This is the main deck of a 10-inch quadcopter: arms bolt to its belly side, electronics to the other. Datum: board centre, y to the nose, mm.

- Press nuts (hole 4.22 to 4.30, knurl 1.5 long, flange on the electronics side) at (±23, ±25.5), (±23, ±35.5), (0, ±23.5) and on a 30.5 square.
- Boards: also 20 square, M2.
- Transmitter centred at y -73: 30.5 square M3; 25 to 25.5 and 20 square M2.
- M3 standoffs at (±17.5, 93), (±13, ±46.5), (±10.5, -109.5).
- Camera plates: tabs 6 x 2.5 at x ±10.75, y 81 and 102; play outward only.
- Four arms leave at 35 degrees to x, lines crossing x = 0 at y ±18.6. Each brings 40 N (knocks: 200) from a motor at (±165.5, ±134.5), bearing on this part's edge. A 3 mm clamp plate on the arms' belly side, screwed to the ten nuts off the 30.5 square, holds their 7 mm thick roots against this part and shares the bending.
- Passages for leads and ties; no chafing.
- Room: 250 x 75.
- 10,000 a year, outdoors.

Everything meets here in one plane, so a flat plate does the job: 3 mm carbon-epoxy, routed. The thickness holds the nuts' 1.5 mm knurl with as much again behind it.

The plate is widest, about 62 mm, under the arms, so that each is supported from 168 mm inboard of its motor. Between the shoulders it narrows to 40 mm, and a 32 x 11 mm window lightens it under the boards. Fore and aft it follows the standoffs, for 226 mm in all.

The camera slots are 2.7 mm wide and shifted 0.1 mm outward, so the inner faces keep their 19 mm. The 25.5 mm transmitter holes are lengthened 0.35 mm along the diagonals to take 25 mm boards too. Three egg-shaped openings and an 8.5 mm hole pass leads and ties.

Edges are chamfered 0.3 mm for the wires. The press-nut holes are cut afterwards and stay sharp, so the flanges seat fully. The M2 holes stay sharp too, for their small heads and thin webs.

CAD program (FreeCAD, mm):

```python
"""Middle plate."""

import math
import FreeCAD as App
import Part
from FreeCAD import Vector

MIDDLE_T = 3
EDGE = 0.3  # chamfer on the plates' edges: it spares the wiring and leads screws and tabs in
M3_CLEAR = 3.2
M2_CLEAR = 2.2  # left sharp in the middle plate, for the small heads and the thin webs
PRESS_NUT_HOLE = 4.25  # KF2-M3 takes 4.22 to 4.30, left sharp so that its flange seats fully
STACK = 30.5  # 30.5 x 30.5 board pattern, M3
MINI_STACK = 20  # 20 x 20 board and video transmitter pattern, M2
VTX_SQUARE, VTX_SQUARE_MIN = 25.5, 25  # 25.5 x 25.5 video transmitter pattern, M2; the holes are lengthened to take 25 x 25 too
CAMERA_W = 19  # 19 mm micro camera, M2 side screws
ARM_SCREWS = [(23, 25.5), (23, 35.5)]
LOCK_Y = 23.5  # the centre-line screws, each between two roots
STANDOFFS = [(17.5, 93), (13, 46.5), (13, -46.5), (10.5, -109.5)]
WAIST = (13.5, 0, 30)
SHOULDER_X, SHOULDER_Y, SHOULDER_R = 33, 28, 11  # under the arms
MIDDLE_HALF = [
    (0, 108.5, 12), (8.5, 107, 2), (11.5, 112, 2), (18.5, 107, 10), (21, 98, 20), (21, 91, 4), (17.5, 86.5, 3), (18.5, 55, 25),
    (SHOULDER_X, SHOULDER_Y, SHOULDER_R), WAIST, (SHOULDER_X, -SHOULDER_Y, SHOULDER_R),
    (21, -48.5, 15), (21.5, -58.5, 3), (15, -65.5, 12), (13.5, -78, 2), (22.5, -90, 4), (15.5, -98.5, 3), (14.5, -112.5, 2.5),
    (7.5, -115, 2), (0, -109, 8),
]
EGG_HALF = [(2.7, 8.5, 3.8), (5.7, 2, 14), (5.7, -8.5, 5.5)]  # openings for leads and ties
EGG_YS = (87, -70.5, -96)
LEAD_HOLE_Y, LEAD_HOLE_D = 54, 8.5
PIN_HOLE, PIN_HOLE_D = (5.5, 62.5), 1.5
VTX_Y = -73
STACK_WINDOW_W, STACK_WINDOW_L = 11, 32  # lightens the plate under the boards
CAMERA_T = 2.5
CAMERA_X = (CAMERA_W + CAMERA_T) / 2
TAB_PLAY = 0.2  # for thick sheet; the play lies outward, so that a camera of 19 to 19.4 goes in
MIDDLE_SLOT_L = 7.7  # overall; the tab's corners sit in its round ends
MIDDLE_TABS = (81, 102)


def both_sides(places):
    return [(side * x, y) for x, y in places for side in (1, -1)]


def square(pitch, y=0):
    return both_sides([(pitch / 2, y + pitch / 2), (pitch / 2, y - pitch / 2)])


def across_x(half):
    """All corners of an outline whose halves mirror each other at x = 0."""
    return half + [(-x, y, r) for x, y, r in reversed(half) if x]


def outline(corners):
    """A face bounded by straight lines and the arcs that round its corners."""
    points = [Vector(x, y, 0) for x, y, _ in corners]
    arcs = []
    for i, (_, _, r) in enumerate(corners):
        corner = points[i]
        back = (points[i - 1] - corner).normalize()
        ahead = (points[(i + 1) % len(points)] - corner).normalize()
        half_angle = back.getAngle(ahead) / 2
        reach = r / math.tan(half_angle)
        middle = (back + ahead).normalize() * (r / math.sin(half_angle) - r)
        arcs.append((corner + back * reach, corner + middle, corner + ahead * reach))
    edges = []
    for i, arc in enumerate(arcs):
        edges.append(Part.LineSegment(arcs[i - 1][2], arc[0]).toShape())
        edges.append(Part.Arc(*arc).toShape())
    return Part.Face(Part.Wire(edges))


def slot(length, width, x, y, angle):
    """A cutter for a round-ended slot of this overall length."""
    h, r = (length - width) / 2, width / 2
    edges = [
        Part.LineSegment(Vector(-h, -r, 0), Vector(h, -r, 0)).toShape(),
        Part.Arc(Vector(h, -r, 0), Vector(h + r, 0, 0), Vector(h, r, 0)).toShape(),
        Part.LineSegment(Vector(h, r, 0), Vector(-h, r, 0)).toShape(),
        Part.Arc(Vector(-h, r, 0), Vector(-h - r, 0, 0), Vector(-h, -r, 0)).toShape(),
    ]
    face = Part.Face(Part.Wire(edges))
    face.Placement = App.Placement(Vector(x, y, 0), App.Rotation(Vector(0, 0, 1), angle))
    return face.extrude(Vector(0, 0, MIDDLE_T))


def holes(places, diameter):
    """Cutters for round holes through the plate."""
    return [Part.makeCylinder(diameter / 2, MIDDLE_T, Vector(x, y, 0)) for x, y in places]


def face_edges(part):
    """The edges of a plate's two flat sides."""
    return [e for e in part.Edges if abs(e.CenterOfMass.z - MIDDLE_T / 2) > MIDDLE_T / 4]


def tab_places(stations):
    """The middles of the slots for the camera plates' tabs."""
    return both_sides([(CAMERA_X + TAB_PLAY / 2, y) for y in stations])


ARM_BOLTS = both_sides([(x, end * y) for end in (1, -1) for x, y in ARM_SCREWS])
LOCK_BOLTS = [(0, LOCK_Y), (0, -LOCK_Y)]
PRESS_NUTS = ARM_BOLTS + LOCK_BOLTS + square(STACK)

up = Vector(0, 0, MIDDLE_T)
blank, egg = outline(across_x(MIDDLE_HALF)), outline(across_x(EGG_HALF))
far, near = (pitch / math.sqrt(2) for pitch in (VTX_SQUARE, VTX_SQUARE_MIN))

openings = [slot(MIDDLE_SLOT_L, CAMERA_T + TAB_PLAY, x, y, 90) for x, y in tab_places(MIDDLE_TABS)]
openings += [egg.translated(Vector(0, y, 0)).extrude(up) for y in EGG_YS]
openings.append(slot(STACK_WINDOW_L, STACK_WINDOW_W, 0, 0, 90))
openings += holes(both_sides(STANDOFFS) + square(STACK, VTX_Y), M3_CLEAR)
openings += holes([(0, LEAD_HOLE_Y)], LEAD_HOLE_D)
openings += holes(both_sides([PIN_HOLE]), PIN_HOLE_D)
plate = blank.extrude(up).cut(openings)
plate = plate.makeChamfer(EDGE, face_edges(plate))

sharp_holes = holes(PRESS_NUTS, PRESS_NUT_HOLE)
sharp_holes += holes(square(MINI_STACK) + square(MINI_STACK, VTX_Y), M2_CLEAR)
for angle in (45, 135, 225, 315):
    x = (far + near) / 2 * math.cos(math.radians(angle))
    y = VTX_Y + (far + near) / 2 * math.sin(math.radians(angle))
    sharp_holes.append(slot(far - near + M2_CLEAR, M2_CLEAR, x, y, angle))

result = plate.cut(sharp_holes)
Part.show(result)
```
